- Job: the front support for the inner bolts of two suspension rods. Behind the rod eyes a 6 mm bulkhead already supports the bolts; without a second support they would bend.
- Bolts: two M12, parallel to the vehicle's length, one 184 mm above the other.
- Eyes: 36 mm wide over their faces, clamped between the bulkhead and this part.
- Link to the bulkhead: an upright web 8 mm thick and 208 mm tall, centred between the bolts. Its near face is 36 mm inboard of the bolt line.
- The rods leave outboard and swing up and down.
- Load: 14 kN in a rod in hard cornering, in either direction, half of it on this part.
- Six a year, for a buggy that works in mud.

Half of 14 kN reaches this part at each bolt, in the plane of the plate. An 8 mm plate of S355 gives a bearing pressure of 7,000 / (12 × 8) = 73 MPa, so it needs no bosses.

The plate is 74 × 228 mm. It reaches 22 mm beyond the bolt line outboard and at both ends, which leaves 16 mm of metal beside each 12.3 mm hole. Inboard it runs 8 mm past the web's far face, so there is a ledge for a weld on that side too.

The outline is cut by laser, with 10 mm corners. The bolt holes are drilled, because a bolt loaded both ways needs a truer bore. The plate is flat and symmetrical, so one piece fits either side of the vehicle.

The part in build123d (millimetres):

```python
"""Rod pad. The second cheek of the radius rods' inner eyes; its web ties it to the tail bulkhead."""

from build123d import *

LEFT = (1, 0, 0)
BACK = (0, 1, 0)
UP = (0, 0, 1)
SIDES = (-1, 1)
UNDER_TOP = (Align.CENTER, Align.CENTER, Align.MAX)
LEAD_IN = 0.5
FORK_T = 8
ROD_Z = 92


def face(origin, normal=UP, x=None):
    """A working plane; its x is the product's x, or y where the normal lies along x."""
    return Plane(origin, x_dir=x or (BACK if abs(tuple(normal)[0]) > 0.99 else LEFT), z_dir=normal)


def level(z, way=1):
    return face((0, 0, z), (0, 0, way))


def outline(points, r=0):
    """A closed outline through corners (x, y) or (x, y, radius)."""
    with BuildSketch() as sketch:
        Polygon(*[p[:2] for p in points], align=None)
        for x, y, radius in [(*p, r)[:3] for p in points]:
            if radius:
                fillet(sketch.vertices().sort_by_distance((x, y, 0))[0], radius)
    return sketch.sketch


def holes(plane, points, d, depth, lead_in=False):
    with Locations(*[plane.location * Pos(*p) for p in points]):
        Cylinder(d / 2, depth, align=UNDER_TOP, mode=Mode.SUBTRACT)
        if lead_in:
            Cone(d / 2, d / 2 + LEAD_IN, LEAD_IN, align=UNDER_TOP, mode=Mode.SUBTRACT)


def plate(points, t, r=10, windows=(), drilled=()):
    """A flat piece with windows (outline, radius) and holes (points, d)."""
    with BuildPart() as sheet:
        with BuildSketch():
            add(outline(points, r))
            for window in windows:
                add(outline(*window), mode=Mode.SUBTRACT)
        extrude(amount=t)
        for at, d in drilled:
            holes(level(t), at, d, t)
    return sheet.part


ROD_PAD_HALF, ROD_WEB_X = ROD_Z + 22, -44

inner = ROD_WEB_X - FORK_T

result = plate([(inner, -ROD_PAD_HALF), (22, -ROD_PAD_HALF), (22, ROD_PAD_HALF), (inner, ROD_PAD_HALF)], FORK_T, drilled=[([(0, s * ROD_Z) for s in SIDES], 12.3)])
```
